- Moving body of an upright hand slide that sets a welding torch's height.
- Datum: the screw's axis at the body's top end. Directions: forward, sideways, down.
- It runs over a saddle 41 mm wide and 39 mm long, which reaches 8.8 mm behind the axis and 10 mm in front. Travel 50 mm.
- Two 8 mm rods, 13 mm to each side of the axis, and the screw are held by end pieces at top and bottom.
- A neighbouring slide begins 10.5 mm in front of the axis.
- The torch plate lies against the back. Its slots take M6 screws in two rows, 33 and 53 mm down.
- The torch weighs 2 kg and hangs about 41 mm behind the back face.
- The product's second slide uses the same saddle width, rods and end pieces, with a body 104 mm long.
- Spatter and dust. 500 a year.

The saddle has to be enclosed on three sides and open in front, which is a channel. Two bodies of different length can share it, so one extrusion die serves both, and nobody mills 42 × 19 mm out of solid bar. 6061 extrudes well and takes threads.

The section is 60 × 27 mm. The channel is 42 mm wide, 0.5 mm clear of the saddle on each side, and its floor lies 9.5 mm behind the axis, 0.7 mm clear. The front edges end 9.5 mm ahead of the axis, 1 mm short of the neighbouring slide. The length is 39 + 50 = 89 mm, so the end pieces stop the saddle.

The side walls are 9 mm thick, enough for four M4 threads in each end. The 8 mm back takes four M6 threads for the torch plate, 28 mm apart sideways. The side walls stay closed: three M5 holes in one of them would hold nothing, and would go right through its 9 mm and let dust in on a rod.

The part in CadQuery (millimetres):

```python
"""Height slide body."""

import cadquery as cq

PITCH = {2.5: 0.45, 3: 0.5, 4: 0.7, 5: 0.8, 6: 1, 8: 1.25, 10: 1.5}
CORE = {2.5: 2.05, 3: 2.5, 4: 3.3, 5: 4.2, 6: 5, 8: 6.8, 10: 8.5}
SLIDE_W, SLIDE_T, OPEN_X, CHANNEL_W, CHANNEL_DEPTH, SLIDE_EDGE_R = 60, 27, 9.5, 42, 19, 2.5
HEIGHT_L = 89
HEIGHT_AT = (77.5, -13, 161)
SLIDE_SCREWS = [(OPEN_X - SLIDE_T / 2 + i * 8, j * 25) for i in (-1, 1) for j in (-1, 1)]
PLATE_Z = 118
PLATE_SCREWS = [(HEIGHT_AT[1] + i * 14, PLATE_Z + j * 10) for i in (-1, 1) for j in (-1, 1)]


def tapped(body, z, way, d, depth):
    """Blind threads, drilled three pitches deeper."""
    plane = cq.Workplane("XY", origin=(0, 0, z))
    body = body.copyWorkplane(plane).pushPoints(SLIDE_SCREWS).circle(d / 2).cutBlind(way * depth)
    return (
        body.copyWorkplane(plane)
        .pushPoints(SLIDE_SCREWS)
        .circle(CORE[d] / 2)
        .cutBlind(way * (depth + 3 * PITCH[d]))
    )


BACK_X = OPEN_X - SLIDE_T
CHANNEL_HALF = [
    (BACK_X, SLIDE_W / 2),
    (OPEN_X, SLIDE_W / 2),
    (OPEN_X, CHANNEL_W / 2),
    (OPEN_X - CHANNEL_DEPTH, CHANNEL_W / 2),
]
CHANNEL = CHANNEL_HALF + [(x, -y) for x, y in CHANNEL_HALF[::-1]]  # the extruded section


def slide_body(length):
    body = cq.Workplane("XY").polyline(CHANNEL).close().extrude(-length)
    body = body.edges("|Z").edges("<Y or >Y").fillet(SLIDE_EDGE_R)
    channel_edges = cq.selectors.BoxSelector(
        (BACK_X - 1, -CHANNEL_W / 2 - 1, -length), (OPEN_X + 1, CHANNEL_W / 2 + 1, 0)
    )
    body = body.edges("|Z").edges(channel_edges).fillet(0.5)
    body = tapped(body, 0, -1, 4, 9.5)
    return tapped(body, -length, 1, 4, 9.5)


def make_height_body():
    return (
        slide_body(HEIGHT_L)
        .copyWorkplane(cq.Workplane("YZ", origin=(BACK_X, 0, 0)))
        .pushPoints([(y - HEIGHT_AT[1], z - HEIGHT_AT[2]) for y, z in PLATE_SCREWS])
        .circle(6 / 2)
        .cutBlind(SLIDE_T - CHANNEL_DEPTH)
    )


result = make_height_body()
```
